Three emergency stop buttons on a gantry robot need a backing. The button's box is 70 mm wide and 80 mm high, and is held by two M5 screws 50 mm above and below its middle. In two places the backing lies on an upright square tube, 50 mm wide, that ends 80 mm above the button's middle. In the third there is only the side of a girder, whose flat face begins 120 mm below the button's middle and goes on downward. The same part should serve all three and withstand a blow of 500 N on the button. The robot works indoors, and 36 pieces are needed a year.

The girder sets the length, since there the button stands free above its support. The plate reaches from 65 mm above the button's middle to 235 mm below it, 300 mm in all. That leaves 115 mm on the girder's flat face for welding. On the tubes the same plate simply lies along the face, and its top stays under the tube's end.

A blow of 500 N at 120 mm bends the plate with 60 N m. At 80 mm width and 9.53 mm thickness its section modulus is 1.21 cm³, so the stress is 50 MPa. The thickness also gives the two M5 threads nearly twice their diameter in length, so no nuts are needed behind it, where the tubes would be in the way.

It is laser-cut from S355 with 8 mm corners. The threads are tapped before welding, since on the tubes the wall behind the holes would stop the tap.

CAD program (FreeCAD, mm):

```python
"""Button plate."""

import FreeCAD as App
import Part
from FreeCAD import Vector

T10 = 9.53


def grid(xs, ys):
    return [(x, y) for x in xs for y in ys]


def row(count, pitch, middle=0):
    return [middle + (k - (count - 1) / 2) * pitch for k in range(count)]


# size of a device's box
STOP_BUTTON_W = 70
STOP_BUTTON_H = 80
BUTTON_PLATE_L = 300


def lugs(h, x=0, y=0):
    return grid([x], row(2, h + 20, y))


def rectangle(x0, x1, y0, y1):
    return [(x0, y0), (x1, y0), (x1, y1), (x0, y1)]


def centred(length, width, x=0, y=0):
    return rectangle(x - length / 2, x + length / 2, y - width / 2, y + width / 2)


def slab(outline, thickness, radius):
    """Extrude an outline and round its corners."""
    points = [Vector(x, y, 0) for x, y in outline]
    face = Part.Face(Part.makePolygon(points + points[:1]))
    solid = face.extrude(Vector(0, 0, thickness))
    corners = [e for e in solid.Edges if e.BoundBox.ZLength > thickness / 2]
    return solid.makeFillet(radius, corners)


def holes(piece, d, points):
    """Through holes."""
    drills = [Part.makeCylinder(d / 2, T10 + 2, Vector(x, y, -1)) for x, y in points]
    return piece.cut(drills)


def make_button_plate():
    """Carries a stop button."""
    top = STOP_BUTTON_H / 2 + 25
    piece = slab(centred(STOP_BUTTON_W + 10, BUTTON_PLATE_L, 0, top - BUTTON_PLATE_L / 2), T10, 8)
    return holes(piece, 5, lugs(STOP_BUTTON_H))


result = make_button_plate()
Part.show(result)
```
